The motor of a small servo drives this wheel first, at a ratio of 35:8. Take the gear floor as zero height and the wheel's own pin as the axis.

The motor pinion has 8 teeth, module 0.3, 20 degrees, shift +0.5; it stands 6.45 mm away and ends at height 1.0. Round our pin a fixed boss, 2.9 mm across at its base, rises to 1.05. On it runs the small pinion that our wheel must turn. That pinion's toothed stub has 8 teeth of the same form, turned to 2.62 across, and starts at 1.2; its length will follow the wheel. Another wheel sweeps over us at height 2.2. A fixed bridge comes within 5.6 of our axis, and a 2.9 mm spindle turns 7.02 away.

At stall the torque is 10 mN m, and the speed reaches 4,850 rpm. End float is 0.2, plus 0.2 for tolerances between passing wheels. Greased; 200,000 a year.

The teeth and the hub cannot lie at one level. The motor pinion ends at 1.0 mm, while the stub that carries the wheel starts only at 1.2. So the wheel is a cup turned upside down over the boss: teeth at the rim from 0.2 to 0.8 mm, and the socket in its roof from 1.2 to 1.8. That leaves 0.4 mm under the next wheel.

The cup is 5 mm across with a 3.3 mm bore, 0.2 clear of the boss all round. Its roof is 0.6 mm thick, with a toothed socket 0.02 tight on the stub.

Tooth force is only 10 / 5.25 = 1.9 N, so a 0.6 mm face in brass C360 is ample, and brass turns and hobs cleanly at this size. The 35 teeth have a shift of -0.5 to suit the pinion at 6.45 mm. Their tip diameter of 10.8 mm stays inside both the bridge and the spindle.

CAD program (FreeCAD, mm):

```python
"""First wheel. Its pin's axis is Z, and z = 0 is its underside, 0.2 above the gear floor."""

import FreeCAD as App
import Part
from FreeCAD import Vector
from math import acos, cos, degrees, pi, radians, sin, tan

PRESSURE_ANGLE = 20


class Pinion:
    """Its teeth run on as stubs, pressed into a toothed socket in its wheel."""

    def __init__(self, module, teeth, shift, tip_d, socket_d):
        self.module, self.teeth, self.shift = module, teeth, shift
        self.tip_d, self.socket_d = tip_d, socket_d


class Stage:
    """The backlash comes off the wheel."""

    def __init__(self, pinion, wheel, face, shift, backlash):
        self.pinion, self.wheel, self.face = pinion, wheel, face
        self.shift, self.backlash = shift, backlash


FINE_PINION = Pinion(0.3, 8, 0.5, 3.25, 2.6)  # the teeth of the motor pinion, and of the stub that carries the wheel
STAGE_1 = Stage(FINE_PINION, 35, 0.6, -0.5, 0.05)
TOOTH_CHAMFER = 0.15
STUB_ROOT_PLAY = 0.05
CUP_D, CUP_BORE, CUP_DEPTH, CUP_TOP = 5, 3.3, 1, 0.6  # the hub covers the boss round the wheel's own pin


def polar(r, angle, z=0):
    return Vector(r * cos(radians(angle)), r * sin(radians(angle)), z)


def tip_d(stage):
    return stage.pinion.module * (stage.wheel + 2 + 2 * stage.shift)


def root_d(module, teeth, shift):
    return module * (teeth - 2.5 + 2 * shift)


def toothed(z, module, teeth, shift, outer_d, thinner=0, root_play=0):
    """Involute teeth at height z, one of them on +X. Each flank is an arc through three points of the involute."""
    alpha, pitch_r = radians(PRESSURE_ANGLE), module * teeth / 2
    base_r, tip_r, root_r = pitch_r * cos(alpha), outer_d / 2, (root_d(module, teeth, shift) + root_play) / 2
    thick = module * (pi / 2 + 2 * shift * tan(alpha)) - thinner

    def half(r):
        roll = acos(min(base_r / r, 1))
        return degrees(thick / (2 * pitch_r) + tan(alpha) - alpha - tan(roll) + roll)

    start_r, step = max(base_r, root_r), 360 / teeth
    mid_r = (start_r + tip_r) / 2
    outline = []
    for k in range(teeth):
        middle = k * step
        root_1, start_1, mid_1, tip_1 = [polar(r, middle - half(r), z) for r in (root_r, start_r, mid_r, tip_r)]
        root_2, start_2, mid_2, tip_2 = [polar(r, middle + half(r), z) for r in (root_r, start_r, mid_r, tip_r)]
        next_root = polar(root_r, middle + step - half(root_r), z)
        if start_r > root_r:
            outline.append(Part.LineSegment(root_1, start_1))
        outline.append(Part.Arc(start_1, mid_1, tip_1))
        outline.append(Part.Arc(tip_1, polar(tip_r, middle, z), tip_2))
        outline.append(Part.Arc(tip_2, mid_2, start_2))
        if start_r > root_r:
            outline.append(Part.LineSegment(start_2, root_2))
        outline.append(Part.Arc(root_2, polar(root_r, middle + step / 2, z), next_root))
    return Part.Face(Part.Wire([curve.toShape() for curve in outline]))


def wheel_teeth(stage, z=0):
    return toothed(z, stage.pinion.module, stage.wheel, stage.shift, tip_d(stage), stage.backlash)


def stub_socket(pinion, z=0):
    """The toothed hole in a wheel that takes its pinion's stub teeth."""
    return toothed(z, pinion.module, pinion.teeth, pinion.shift, pinion.socket_d, root_play=STUB_ROOT_PLAY)


hub = Part.makeCylinder(CUP_D / 2, CUP_DEPTH + CUP_TOP)
top_edges = [e for e in hub.Edges if e.CenterOfMass.z > CUP_DEPTH + CUP_TOP - 0.01]
hub = hub.makeChamfer(TOOTH_CHAMFER, top_edges)

wheel = wheel_teeth(STAGE_1).extrude(Vector(0, 0, STAGE_1.face))
wheel = wheel.fuse(hub).removeSplitter()
wheel = wheel.cut(Part.makeCylinder(CUP_BORE / 2, CUP_DEPTH))
wheel = wheel.cut(stub_socket(FINE_PINION, CUP_DEPTH).extrude(Vector(0, 0, CUP_TOP)))

result = wheel
Part.show(result)
```
